- Carries a tilting lamp head between two hubs and hangs from a swivel shaft. Two 1.5 mm wires run hidden from the shaft to the right hub.
- Datum: where tilt axis (x) and swivel axis (y, up) cross.
- Head: ends at x = ±107.6 and sweeps a 55 mm radius. Handles begin at x = ±127.4; their 34.6 mm caps reach in to ±125.4.
- In each hub: a bush with a 17 mm sleeve 3.3 mm long and a 28 mm flange, its seat facing outward at x = ±111.5. A stop washer lies 1 to 4 mm outside that seat; its 8 mm tab, pointing down at 0°, reaches 16.6 mm radius. Travel: -30° to +120°.
- Shaft: 17.96 mm stub from y = 141 to 155, collar on top, M4 cross thread at y = 150. A fixed 44 mm post begins at y = 146.5.
- Back cover: a hollow mirror image of the arch in 2 mm ABS. Its four M3 x 8 screws stand at x = ±36.8, y = 131.1 and x = ±95.6, y = 95.4, and reach 5.5 mm into the yoke.
- Load: 100 N on a handle, 162 mm out and 121 mm down, against either stop.
- Wiped with disinfectant; 8,000 yearly.

Stiffness and built-in stops point to a casting. Die-cast aluminium A380 forms arch and stops in one piece, the back cover hides the wires, and the volume pays for a tool with slides in the hubs and the neck.

The arch is an open channel with 3 mm walls, open at the back so that the wires can be laid along it before the cover goes on. It is 14 mm deep at the hubs and 22 mm at the crown, where the moment is greatest: 100 N × 267 mm = 27 N·m at the neck. An open channel twists easily, so 2.8 mm ribs zigzag between its edges. They fill it up to its open rim, so the wires run behind them, in the cover's hollow.

Each hub is 40 mm across and runs from x = 108 to 127, which leaves 0.4 mm to the head and to the handle. Its 3.5 mm floor takes the bush. Two cast lugs meet the washer's tab at the ends of travel; their 3° of draft lets them leave the tool.

The neck's boss has flats for two cross screws. Hub faces are milled, seats reamed, and the rest powder coated.

The model, in FreeCAD:

```python
"""Yoke."""

import FreeCAD as App
import Part
from FreeCAD import Vector
from math import atan, atan2, cos, degrees, radians, sin, tan

draft = 1
boss_d = 6
arch_outer, arch_inner, arch_y = (124, 103), (108.6, 80), 40
arch_depth = (14, 22)  # half depth at the hubs and at the crown
yoke_wall = 3
yoke_screw_angles = (36, 72, 108, 144)
brace_t, brace_step = 2.8, 9
hub_r, hub_x, hub_length = 20, 108, 19
hub_floor, cup_r = 3.5, 17.1
hub_end = hub_x + hub_length
lead_hole_x, lead_hole_angle, lead_hole_d = 117.6, 14, 6
neck_r, neck_y = 20, 146
neck_boss_r, neck_boss_y, neck_flats, neck_screw_y = 13, 155, 25.6, 150
bush_d = 17
bush_flange = 1
washer_d = 28
stop_t = 3
tab_w = 8
stop_top = bush_flange + stop_t
tilt_range = (-30, 120)
lug_w = 4.5
stack_x = hub_x + hub_floor
stub_d = 18
stub_y = 141

O, X, Y, Z = Vector(0, 0, 0), Vector(1, 0, 0), Vector(0, 1, 0), Vector(0, 0, 1)


def taper(d, z0, z1, angle=0.5):
    """A drafted boss or core pin, d across at z0 and growing toward z1."""
    height = z1 - z0
    return Part.makeCone(d / 2, d / 2 + height * tan(radians(angle)), height, Vector(0, 0, z0), Z)


def rib(x, y, w, h, height=35, angle=0.5):
    """A drafted rib, w by h on the parting and growing toward its root."""
    g = height * tan(radians(angle))
    wedge = Part.makeWedge(-w / 2, 0, -h / 2, -h / 2 - g, -w / 2 - g,
                           w / 2, height, h / 2, h / 2 + g, w / 2 + g)
    return wedge.rotated(O, X, 90).translated(Vector(x, y, 0))


def rod(r, x0, x1):
    """A cylinder on the tilt axis."""
    return Part.makeCylinder(r, x1 - x0, Vector(x0, 0, 0), X)


def placed(shape, point, along):
    """The shape moved to a point on the parting, with its x turned along a direction."""
    return shape.rotated(O, Z, degrees(atan2(along.y, along.x))).translated(point)


def below(y, lean=0):
    """A block under y, whose top has the normal (0, 1, lean)."""
    block = Part.makeBox(300, 50, 100, Vector(-150, -50, -50))
    return block.rotated(O, X, degrees(atan(lean))).translated(Vector(0, y, 0))


def arch_station(angle, drop=0):
    """A section of the arch: its inner edge, the direction from there outward, width and depth."""
    c, s = cos(radians(angle)), sin(radians(angle))
    inner, outer = (Vector(a * c, arch_y + b * s - drop, 0) for a, b in (arch_inner, arch_outer))
    across = outer - inner
    w = across.Length
    return inner, across * (1 / w), w, arch_depth[0] + (arch_depth[1] - arch_depth[0]) * s * s


def arch(inset=0):
    """One half of the arch: a flat outer band, a narrow ridge, and a belly that rounds to the inner edge."""
    stations = [*[(0, drop) for drop in (64, 48, 32, 16)], *[(a, 0) for a in range(0, 181, 9)], *[(180, drop) for drop in (16, 32, 48, 64)]]
    extra = 0.05  # the sections run a little past the parting, which then trims them flat
    sections = []
    for angle, drop in stations:
        inner, along, w, d = arch_station(angle, drop)
        t, top = inset, d - inset

        def points(*coords):
            return [inner + along * x + Vector(0, 0, y) for x, y in coords]

        belly = Part.BezierCurve()
        belly.setPoles(points((t, 0), (t + 0.03 * d, 0.5 * d - 0.6 * t), (w - 9 + 0.2 * t, top - 1.2 - 0.1 * t), (w - 5.5, top - 0.3)))
        belly.segment(-extra, 1)
        ridge = Part.BezierCurve()
        ridge.setPoles(points((w - 5.5, top - 0.3), (w - 3.5 - 0.4 * t, top + 0.2 - 0.08 * t), (w - 1.3 - t, top + 0.2 - 0.2 * t), (w - 1.1 - t, top - 2)))
        band_top, band_end = points((w - 1.1 - t, top - 2), (w - t, 0))
        band_end = band_end + (band_end - band_top) * extra
        sections.append(Part.Wire([
            belly.toShape(),
            ridge.toShape(),
            Part.LineSegment(band_top, band_end).toShape(),
            Part.LineSegment(band_end, belly.getPole(1)).toShape(),
        ]))
    room = Part.makeBox(300, 150, 50, Vector(-150, 8 - inset, 0))
    return Part.makeLoft(sections, True, False, False, 8).common(room)


def yoke_screws():
    """Where the cover's screws stand, with the direction to the outer band"""
    return [(inner + along * (w - 7), along)
            for inner, along, w, _ in map(arch_station, yoke_screw_angles)]


def yoke_bosses(d, inset):
    """Screw bosses, each tied to the outer band"""
    boss = taper(d, 0, 25, 1.5).fuse(rib(4, 0, 6, d - 3, 25, 1.5))
    bosses = [placed(boss, point, along) for point, along in yoke_screws()]
    return bosses[0].multiFuse(bosses[1:]).common(arch(inset))


def yoke_braces():
    """Zigzag ribs from edge to edge, which keep the open channel from twisting"""
    stations = [arch_station(0, 17), *map(arch_station, range(0, 181, brace_step)), arch_station(180, 17)]
    nodes = [inner + along * (2 if k % 2 else w - 2.2) for k, (inner, along, w, _) in enumerate(stations)]
    braces = []
    for a, b in zip(nodes, nodes[1:]):
        braces.append(placed(rib(0, 0, (b - a).Length, brace_t, 25, 1.5), (a + b) * 0.5, b - a))
    return braces[0].multiFuse(braces[1:]).common(arch(yoke_wall / 2))


def hub_cup():
    lug_draft = 3
    flank, r = tab_w / 2 - bush_flange * tan(radians(lug_draft)), washer_d / 2
    height = stop_top - 0.3
    cup = taper(2 * cup_r, stack_x, hub_end + 1, 2.4).rotated(O, Y, 90)
    cup = cup.rotated(O, X, 50)  # puts the seam at a lug
    floor_edge = min(cup.Edges, key=lambda e: e.CenterOfMass.x)
    cup = cup.makeFillet(0.8, [floor_edge])
    for s, angle in zip((-1, 1), tilt_range):
        middle = s * (flank + lug_w / 2)
        # the inner end slants from r at the flank to r - 2 at the back
        end = (
            rib(10, 0, 20, 20, height, -lug_draft)
            .rotated(O, Z, s * degrees(atan(2 / lug_w)))
            .translated(Vector(r - 1, middle, 0))
        )
        lug = (
            rib(hub_r - 6, middle, 12, lug_w, height, -lug_draft)
            .common(end)
            .rotated(O, Vector(1, 1, 1), 120)  # x to y, y to z, z to x
            .translated(Vector(stack_x, 0, 0))
            .rotated(O, X, 180 + angle)
        )
        cup = cup.cut(lug)
    return cup


def neck():
    """The collar and boss on the crown, with drafted flats front and back"""
    profile = [(0, 138), (neck_r, 138), (neck_r, neck_y), (neck_r - 2.2, neck_y), (neck_r - 2.7, neck_y - 1.8), (neck_boss_r + 0.8, neck_y - 1.8),
               (neck_boss_r + 0.4, neck_y - 1), (neck_boss_r, neck_boss_y), (0, neck_boss_y), (0, 138)]
    body = Part.Face(Part.makePolygon([Vector(x, y, 0) for x, y in profile])).revolve(O, Y, 360)
    foot = below(arch_y + arch_outer[1] - yoke_wall + 0.1, 0.03)
    flat = (
        Part.makeBox(12, 12, 2, Vector(-6, neck_y - neck_screw_y - 1, 0))
        .rotated(O, X, -draft)
        .translated(Vector(0, neck_screw_y, neck_flats / 2))
    )
    return body.cut(foot).cut(flat).cut(flat.rotated(O, Y, 180))


def yoke_casting():
    """The yoke without its holes."""
    room = arch(yoke_wall).cut(below(hub_r + 0.3, -0.05))
    cup = hub_cup()
    return (
        arch()
        .fuse(rod(hub_r, hub_x, hub_end))
        .fuse(rod(hub_r, -hub_end, -hub_x))
        .fuse(neck())
        .cut(room)
        .cut(cup)
        .cut(cup.mirror(O, X))
        .fuse(yoke_bosses(boss_d + 0.5, yoke_wall / 2))
        .fuse(yoke_braces())
    )


def lead_hole():
    """The hole where the lead passes from the arch into the right hub"""
    return (
        Part.makeCylinder(lead_hole_d / 2, 8, Vector(0, 0, hub_r - 4))
        .rotated(O, X, -90 - lead_hole_angle)
        .translated(Vector(lead_hole_x, 0, 0))
    )


stub_hole = Part.makeCylinder(stub_d / 2, neck_boss_y - stub_y + 2, Vector(0, neck_boss_y, 0), Vector(0, -1, 0))
neck_screw_hole = Part.makeCylinder(2.25, 2 * (neck_boss_r + 1), Vector(0, neck_screw_y, -neck_boss_r - 1))

yoke = (
    yoke_casting()
    .cut(rod(bush_d / 2, -hub_end, hub_end))
    .cut(stub_hole)
    .cut(neck_screw_hole)
    .cut(lead_hole())
)
for point, _ in yoke_screws():
    yoke = yoke.cut(Part.makeCylinder(1.5, 7, point))
    yoke = yoke.cut(Part.makeCylinder(1.25, 8.5, point))

result = yoke.removeSplitter()
Part.show(result)
```
